A 20 kg electronics drawer runs out 400 mm on two ball slides, one on each side wall of its bay. The slides can't sit straight on the walls: the frame at the bay's mouth covers the first 9 mm in from each wall, and the slide's moving members start only 4.5 mm from its back. Something has to hold each slide further in.

Datum is the slide's front end, on its centreline. The slide is 400 mm long and 45 mm high. M4 x 12 screws hold it at 40, 200 and 355 mm. They pass through 2 mm of slide and go into threads in the 6 mm steel wall, and need at least 4 mm of thread. The bay is sealed and dry. Make 1,000 a year.

The offset has a floor and a ceiling. The moving members must clear the frame, so it has to exceed 9 - 4.5 = 4.5 mm. The screws have 12 - 2 - 4 = 6 mm to spare. I take 6 mm, which gives 1.5 mm of clearance at the mouth and the full 4 mm of thread.

Three loose bushes would do the same with less metal, but they would leave the slide unsupported between screws and have to be held in place while the screws go in. One strip the size of the slide, 400 x 45 mm, backs it all along.

The holes are 6 mm for M4 screws, so the threads in the wall alone place the slide. It is laser-cut from 5052 aluminium, weighs about 0.3 kg against 0.85 in steel, and needs no coating in a dry bay. The corners have a 3 mm radius.

CAD program (OpenSCAD, mm):

```openscad
// Slide spacer. The datum, the slide's front end on its centreline, is at x = -570, z = 0; the slide lies against y = 0 and the wall against y = -6.

$fn = 96;

PLATE = 6;
SLIDE_X = [-570, -170];
SLIDE_H = 45;
SLIDE_SCREWS = [-530, -370, -215];

// Rectangle between two limits each way.
module span(u0, u1, v0, v1, radius = 0) {
    offset(r = radius)
        translate([u0 + radius, v0 + radius])
            square([u1 - u0 - 2 * radius, v1 - v0 - 2 * radius]);
}

// Side view (x, z), extruded to -y.
rotate([90, 0, 0])
    linear_extrude(height = PLATE)
        difference() {
            span(SLIDE_X[0], SLIDE_X[1], -SLIDE_H / 2, SLIDE_H / 2, 3);
            for (x = SLIDE_SCREWS)
                translate([x, 0])
                    circle(d = 6);
        }
```
